- An archer looks through a small peep in his bowstring and centres a round scope housing in it, about 0.75 m away. This part gives him a bright, even circle to line up.
- It goes on the housing's front face: a flat, dark anodised band, 39.8 mm inside and 43.7 mm outside, with a chamfer at the inner edge and a sharp drop at the outer one.
- Datum: the axis of that band. The circle must look concentric with it.
- It may stand no more than 0.5 mm proud of the face.
- It carries no load but wiping and the shock of shots; it sees rain and sun.
- 1,500 a year, with no money for a tool of its own.

Contrast and an even width matter here, not strength. White self-adhesive PET film does the job at 0.2 mm thick and needs no screws or paint masking.

The ring is 43.2 mm outside and 1.55 mm wide, so 40.1 mm inside. That nearly fills the flat band, but leaves 0.25 mm at the outer edge and 0.15 mm at the inner one. The film therefore lies wholly on flat metal, and no edge overhangs where a cloth could lift it. The narrow dark margins also help the fitter to see whether it is centred.

Laser cutting needs only a file, so there is no die to pay for. Placing the ring by hand is the weak point: an error of 0.15 mm already brings the film to the chamfer.

The model, in FreeCAD:

```python
"""Sighting ring."""

import FreeCAD as App
import Part
from FreeCAD import Vector

RING_R, RING_W, RING_T = 21.6, 1.55, 0.2  # the ring that the archer centres in the peep

# The plane square to the axis, as the archer sees it; its normal points at him.
origin, normal = Vector(0, 0, 0), Vector(0, -1, 0)
disc = Part.makeCylinder(RING_R, RING_T, origin, normal)
opening = Part.makeCylinder(RING_R - RING_W, RING_T, origin, normal)
result = disc.cut(opening)
Part.show(result)
```
